A tubular mast is driven up and down by a screw inside it. This part joins the screw's nut to the foot of the mast. The datum is the mast's lower end face.

- Mast: 28 mm outside, bored 25.4 mm for 19 mm up; a 3 mm cross hole goes through both walls at 9 mm.
- Nut: body 16 mm by 30 mm, pointing up; flange 38 mm by 3.5 mm, with three M3 clearance holes on a 30 mm circle. The flange's upper face may lie up to 10 mm below the datum. The M3 screws reach 6.5 mm beyond the flange.
- A rubber stop ring, 38 mm outside, sits round the mast's foot and needs a seat at the datum.
- All this slides in a 40.9 mm bore without touching it.
- Load: 330 N up or down; 0.35 N m of torque.
- It should run quietly. 200 a year.

The load is modest and noise matters, so acetal suits: it turns cleanly, and it deadens the path from nut to mast.

A 38 mm flange sits between the nut and the mast's end. Upward thrust therefore goes face to face, and so does the stop ring's push. It clears the column's bore by almost 1.5 mm a side. At 7.5 mm thick it gives the M3 screws their full 6.5 mm of thread, and they end 1 mm short of the mast. At 110 N each, the threads see about 4 MPa in shear.

The spigot is 25.3 mm by 18 mm, an easy fit in the mast. A 3 mm cross hole at its middle takes pins from both sides, which hold against pull and torque. The 16.1 mm bore lets the nut's body pass up inside, and leaves 4.6 mm of wall for the pins.

The model, in FreeCAD:

```python
"""Nut plug."""

import math

import FreeCAD as App
import Part
from FreeCAD import Vector

EDGE = 0.5
SLIP = 0.1  # play of a turned spigot that is pinned or bonded
NUT_D = 16
NUT_FLANGE_D = 38
NUT_PCD = 30
NUT_SCREWS = 3
NUT_SCREW = 3
PLUG_FLANGE_H, PLUG_SEAT, PLUG_SPIGOT = 7.5, 25.4, 18  # the flange carries the upper buffer, clear of the column's bore
PIN_D = 3


def barrel(d, z0, z1, x=0, y=0):
    """A round length along z, about the z axis unless x and y say otherwise."""
    return Part.makeCylinder(d / 2, z1 - z0, Vector(x, y, z0))


def side_hole(d, z, r0, r1):
    """A radial hole along x from radius r0 out to r1."""
    return Part.makeCylinder(d / 2, r1 - r0, Vector(r0, 0, z), Vector(1, 0, 0))


def rims(part, *circles):
    """The circular edges about the z axis with these (diameter, z)."""
    return [e for e in part.Edges if isinstance(e.Curve, Part.Circle) for d, z in circles
            if abs(e.Curve.Radius - d / 2) < 1e-3 and (e.Curve.Center - Vector(0, 0, z)).Length < 1e-3]


plug = barrel(NUT_FLANGE_D, -PLUG_FLANGE_H, 0)
plug = plug.fuse(barrel(PLUG_SEAT - SLIP, 0, PLUG_SPIGOT)).removeSplitter()
plug = plug.cut(barrel(NUT_D + SLIP, -PLUG_FLANGE_H, PLUG_SPIGOT))
plug = plug.makeChamfer(EDGE, rims(plug, (NUT_FLANGE_D, 0), (NUT_FLANGE_D, -PLUG_FLANGE_H), (PLUG_SEAT - SLIP, PLUG_SPIGOT), (NUT_D + SLIP, -PLUG_FLANGE_H)))
plug = plug.cut(side_hole(PIN_D, PLUG_SPIGOT / 2, -PLUG_SEAT / 2, PLUG_SEAT / 2))
for i in range(NUT_SCREWS):
    a = 2 * math.pi * i / NUT_SCREWS
    plug = plug.cut(barrel(NUT_SCREW, -PLUG_FLANGE_H, 0, NUT_PCD / 2 * math.cos(a), NUT_PCD / 2 * math.sin(a)))

result = plug
Part.show(result)
```
